Inside a polypropylene cabinet, a level deck separates the hose chamber below from two boxes above. The left box holds electrics and must stay dry. In the right one acid samples are taken, and the box is then washed down with sprayed water, which must run to a drain.

Measured from the cabinet's middle and outer front face:
- the side walls' inner faces are 515 mm left and right, the front wall's 10 mm back and the bulkhead's 260 mm back; all four can be grooved 2 mm deep
- a 10 mm divider stands on the deck along the midline
- a 12 mm plate supports the deck from below, 248 to 260 mm back
- the drain pipe, 25 mm outside, comes up at 460 right, 235.5 back
- an M20 x 1.5 cable gland sits at 35 left, 80 back

Loads are small: the divider, some cables and wash water, at 5 to 40 °C. We build 60 cabinets a year.

Wash water must find the drain by itself, and the drain sits in the right rear corner. Most of the right half is therefore routed out as a shallow dish that falls 1:100 both to the right and to the rear. It is 0.5 mm deep at its highest corner and 7.5 mm at its lowest, next to the pipe.

That depth sets the thickness. A 15 mm sheet keeps 7.5 mm under the deepest point, where a 10 mm one would keep only 2.5. The dish starts 10 mm right of the midline. This leaves a level strip beside the divider, which stands in a 2 mm deep groove, and water in the dish runs away from the electrics.

The dish ends 40 mm short of the right wall. If this strip were level, acid wash water could stand there. It is therefore routed too: 0.5 mm deep at 510 mm right of the midline, and falling 1:100 to the left into the dish. The last 5 mm keep their full thickness, so that the edge fills the wall's groove.

The sheet measures 1034 x 254 mm and enters the grooves of all four walls by 2 mm, which locates it for welding. PP resists the acids and welds to the walls. The gland screws into a tapped hole in the left half, which stays at full thickness. The pipe is made 25.0 to 25.3 mm outside and could jam in a 25 mm hole; the drain hole is therefore 25.5 mm wide, and the pipe slips in before it is welded.

CAD program (FreeCAD, mm):

```python
"""Deck."""

import FreeCAD as App
import Part
from FreeCAD import Vector

WIDTH = 1050
SHEET = 10  # PP panels and doors
BOARD = 12  # PP plates that carry couplers and valves
CUTTER_R = 5  # inside corners of routed sheet
INNER_W = WIDTH - 2 * SHEET
DADO, DADO_PLAY = 2, 0.6  # depth and side play of the grooves and rebates that locate the sheets for welding
HOUSED_W = INNER_W + 2 * DADO
BULKHEAD_Y = 260
ROOM_D = BULKHEAD_Y - SHEET  # depth of the three front rooms
PLATE_Y = BULKHEAD_Y - BOARD
DECK_T = 15
DISH_XS, DISH_YS, DISH_EDGE, DISH_FALL = (10, 475), (15, 250), 0.5, 0.01  # the sample box's floor falls both ways to its downpipe
STRIP_XS, STRIP_YS = (465, 510), (16, 249)  # falls from the right wall into the dish, and overlaps its round corners
DRAIN_D, DRAIN_PLAY = 25, 0.5  # the pipe is made up to 25.3 outside
DOWNPIPE_AT = (460, PLATE_Y - DRAIN_D / 2)
DECK_GLAND = (-35, 80)
M20 = (20, 1.5)
DIVIDER_XS = (-SHEET / 2, SHEET / 2)
UP = Vector(0, 0, 1)


def falling_pocket(block, point, fall):
    """A pocket whose floor passes through a point, and falls by (x, y) a millimetre."""
    above = Part.makeBox(2 * WIDTH, 2 * WIDTH, WIDTH, Vector(-WIDTH, -WIDTH, 0))
    above.Placement = App.Placement(point, App.Rotation(UP, Vector(fall[0], fall[1], 1)))
    return block.common(above)


panel = Part.makeBox(HOUSED_W, ROOM_D + 2 * DADO, DECK_T, Vector(-HOUSED_W / 2, SHEET - DADO, -DECK_T))

dish = Part.makeBox(DISH_XS[1] - DISH_XS[0], DISH_YS[1] - DISH_YS[0], DECK_T, Vector(DISH_XS[0], DISH_YS[0], -DECK_T))
dish = dish.makeFillet(CUTTER_R, [e for e in dish.Edges if e.BoundBox.ZLength > DECK_T / 2])
dish = falling_pocket(dish, Vector(DISH_XS[0], DISH_YS[0], -DISH_EDGE), (DISH_FALL, DISH_FALL))

strip = Part.makeBox(STRIP_XS[1] - STRIP_XS[0], STRIP_YS[1] - STRIP_YS[0], DECK_T, Vector(STRIP_XS[0], STRIP_YS[0], -DECK_T))
strip = strip.makeFillet(CUTTER_R, [e for e in strip.Edges if e.BoundBox.ZLength > DECK_T / 2])
strip = falling_pocket(strip, Vector(STRIP_XS[1], STRIP_YS[0], -DISH_EDGE), (-DISH_FALL, 0))

groove = Part.makeBox(
    DIVIDER_XS[1] - DIVIDER_XS[0] + DADO_PLAY,
    BULKHEAD_Y + SHEET,
    DADO,
    Vector(DIVIDER_XS[0] - DADO_PLAY / 2, 0, -DADO),
)
drain = Part.makeCylinder((DRAIN_D + DRAIN_PLAY) / 2, DECK_T, Vector(*DOWNPIPE_AT, -DECK_T))
gland = Part.makeCylinder(M20[0] / 2, DECK_T, Vector(*DECK_GLAND, -DECK_T))

for tool in (dish, strip, groove, drain, gland):
    panel = panel.cut(tool)

result = panel.removeSplitter()
Part.show(result)
```
